This is the visible fabric of a tapered, pleated lampshade. The datum is the underside of the shade's bottom ring.

Inside you lies a smooth plastic liner, 190.7 mm in outside diameter at 2 mm height and 108.4 mm at 167.5 mm, straight between. It carries you and is glued to you. The bottom ring is an upright band, 195.8 mm inside, reaching up to 9 mm, with a lip whose top is at 0.6 mm. The top ring is a tapered band from 161 mm up, 112.8 mm inside at 167.5 mm, with a lip at 169.8 mm. Both rings are glued on and must hide your cut edges.

A 60 W bulb glows more than 50 mm inside the liner, so folds and seam will show as shadows; keep them regular. No load but handling. Dry bedrooms, 3,000 shades a year.

Linen, 0.25 mm thick, lets warm light through and takes a hot crease. The shade tapers, so the cloth is cut flat as a sector and folded on a hot pleating form; the folds are straight and fan out.

There are 28 knife pleats, about 22 mm apart at the bottom and 12.7 mm at the top. Each is folded under by 5 degrees of the shade, which makes three layers and an even darker band by each edge when lit. This takes cloth of about 1.9 times the girth. The folds fill 2.3 mm of the 2.5 mm between liner and bottom ring, and 2.1 of 2.2 mm at the top.

The cloth runs from 2 to 167.5 mm, so the rings hide 7 mm of it below and 6.5 mm above, and the edges stay off the lips. The last pleat's fold is left open and glued over the first: the seam looks like any other pleat.

The part in FreeCAD (millimetres):

```python
"""Pleated cover."""

from math import atan, cos, radians, sin, tan

import FreeCAD as App
import Part
from FreeCAD import Vector

SHADE_D = 197
SHADE_H = 171
TAPER = 0.25
PLEATS, FOLD_UNDER = 28, 5  # knife pleats, each folded under by so many degrees of the shade
PLEAT_EDGE, PLEAT_BEND_R = 6, 30  # each pleat lies in two flats with a soft bend between them
RING_T = 0.61
CLOTH_T = 0.25
GLUE = 0.1
CLOTH_FROM = 2
CLOTH_TO = SHADE_H - 3.5
SLANT = 1 / cos(atan(TAPER))
FOLD_R = 1.5 * CLOTH_T * SLANT


def crest_r(h):
    """Radius over the pleats' edges at height h."""
    return SHADE_D / 2 - RING_T - GLUE - TAPER * (h - CLOTH_FROM)


def valley_r(h):
    """Radius to the middle of the lowest of a pleat's three layers."""
    return (crest_r(h) - FOLD_R - CLOTH_T / 2 * SLANT) * cos(radians(PLEAT_EDGE)) - 3 * FOLD_R


def polar(length, angle):
    """A step of the given length in the direction of angle."""
    return Vector(length * cos(radians(angle)), length * sin(radians(angle)), 0)


def pleat_line(h, out=0):
    """One pleat at height h, clockwise: out from under the pleat before, over to its own edge, back under itself and forward again.

    The line lies in the middle of the cloth, or so far toward its face.
    """
    r, step = valley_r(h), 360 / PLEATS
    edge, fold = ((r + 3 * FOLD_R) * tan(radians(a)) for a in (PLEAT_EDGE, PLEAT_EDGE - FOLD_UNDER))
    flat, rise = (r - PLEAT_BEND_R) * tan(radians(step / 2)), 4 * FOLD_R
    runs = [(flat + rise / sin(radians(step)) - fold, PLEAT_BEND_R + out, -step),
            (flat - rise / tan(radians(step)) + edge, FOLD_R + out, -180), (edge - fold, FOLD_R - out, 180)]
    point, heading, line = Vector(r + out, -fold, h), -90, []
    for length, radius, angle in runs:
        bend = point + polar(length, heading)
        middle = bend + polar(2 * radius * sin(radians(abs(angle) / 4)), heading + angle / 4)
        end = bend + polar(2 * radius * sin(radians(abs(angle) / 2)), heading + angle / 2)
        line += [Part.LineSegment(point, bend).toShape(), Part.Arc(bend, middle, end).toShape()]
        point, heading = end, heading + angle
    return line


def pleat_places():
    """Clockwise from the seam at the back (-X), so that a pleat's edge also lies right at the front (+X)."""
    return [180 + PLEAT_EDGE - 360 / PLEATS * k for k in range(PLEATS)]


# The last pleat's fold is left open, and laps over the first
sections = []
for h in (CLOTH_FROM, CLOTH_TO):
    pleats = [pleat_line(h, side * CLOTH_T / 2 * SLANT) for side in (1, -1)]
    face, back = ([edge.rotated(Vector(0, 0, 0), Vector(0, 0, 1), place) for place in pleat_places() for edge in pleat][:-1]
                  for pleat in pleats)
    sections.append(Part.Wire([
        *face,
        Part.LineSegment(face[-1].Vertexes[-1].Point, back[-1].Vertexes[-1].Point).toShape(),
        *back[::-1],
        Part.LineSegment(back[0].Vertexes[0].Point, face[0].Vertexes[0].Point).toShape(),
    ]))
cover = Part.makeLoft(sections, True, True)

result = cover
Part.show(result)
```
